Two disc brushes turn under the steel deck plate of a floor scrubber. A guard must keep their spray in. Datum: the left brush's axis; x to the left, y to the rear; heights above the floor with the deck down.

- Deck plate's underside: 58 mm.
- Right brush's axis: (−222, −95).
- Each brush is 228 mm across at the floor and 208 mm from 24 mm up.
- Motor screw heads hang 3.3 mm below the plate, within 82.5 mm diameter about each axis.
- Water nozzles, 8.8 mm in diameter, reach 4 mm below the plate at (0, −62) and (−178, −139).
- The plate has M5 clearance holes at (65, 0), (0, 65), (−222, −30) and (−222, −160).
- A fixed steel wall stands 125 mm from the right brush's axis.
- A wiper profile with a 16 mm lip will be clipped on the lower edge round the right brush.
- Water, detergent, light knocks. 1,500 a year.

One hood covers both brushes: two round bells joined by a waist, injection moulded in polypropylene, which stands detergent and gives under a knock. Walls and top are 2.5 mm thick, and the sides draft by 2° so that the hood leaves a simple two-part mould.

The bells have a radius of 119.5 mm at the rim. Outside, that leaves 5.5 mm to the fixed wall, room for the wiper's grip. Inside, the bristles flare to about 107 mm at that height, so they run some 10 mm clear. The rim stands 16 mm above the floor, which is what the wiper's lip bridges.

The flat top lies against the deck plate. A 90 mm opening round each axis clears the motor's screw heads, 10 mm holes pass the nozzles, and four 5.5 mm holes match those in the plate.

The model, in FreeCAD:

```python
"""Brush guard. The origin is on the floor under the scrubber's rear axle, so the left brush's axis, the brief's datum, stands at (1, -105)."""

import FreeCAD as App
import Part
from FreeCAD import Vector
from math import atan2, degrees, radians, tan

DOWN = Vector(0, 0, -1)
CLEAR = {3: 3.4, 4: 4.5, 5: 5.5, 6: 6.6, 8: 9, 10: 11}  # clearance holes
LIGHT_WALL = 2.5
BRUSH_R, BRUSHES = 114, [(1, -105), (-221, -200)]
DECK_Z = 58
NOZZLES = [(1, -167), (-177, -244)]
GUARD_SCREWS = [(66, -105), (1, -40), (-221, -135), (-221, -265)]
GUARD_LOW = 16
GUARD_R = BRUSH_R + 5.5


def oblong(w, h, z):
    corners = [Vector(a * w / 2, b * h / 2, z) for a, b in ((1, -1), (1, 1), (-1, 1), (-1, -1))]
    return Part.makePolygon([*corners, corners[0]])


def drafted(size, start, end, draft, grow=0):
    """A block that has its size at start and narrows by the draft toward end."""
    w, h = size
    less = abs(end - start) * tan(radians(draft))
    levels = [oblong(w + 2 * g, h + 2 * g, z) for z, g in ((start, grow), (end, grow - less))]
    return Part.makeLoft(levels, True, True)


def rod(start, d, length, draft):
    return Part.makeCone(d / 2, d / 2 - length * tan(radians(draft)), length, start)


def drill(shape, spots, d, length):
    return shape.cut([Part.makeCylinder(d / 2, length, spot, DOWN) for spot in spots])


def guard_body(inset=0):
    (x0, y0), (x1, y1) = BRUSHES
    high = DECK_Z - GUARD_LOW - inset
    waist = drafted((200, 110), 0, high, 2, -inset)
    waist.Placement = App.Placement(
        Vector((x0 + x1) / 2, (y0 + y1) / 2, GUARD_LOW),
        App.Rotation(Vector(0, 0, 1), degrees(atan2(y0 - y1, x0 - x1))),
    )
    rods = [rod(Vector(x, y, GUARD_LOW), 2 * (GUARD_R - inset), high, 2) for x, y in BRUSHES]
    return waist.multiFuse(rods).removeSplitter()


guard = guard_body().cut(guard_body(LIGHT_WALL))
for spots, d in ((BRUSHES, 90), (NOZZLES, 10), (GUARD_SCREWS, CLEAR[5])):
    guard = drill(guard, [Vector(x, y, DECK_Z) for x, y in spots], d, 4)

result = guard.removeSplitter()
Part.show(result)
```
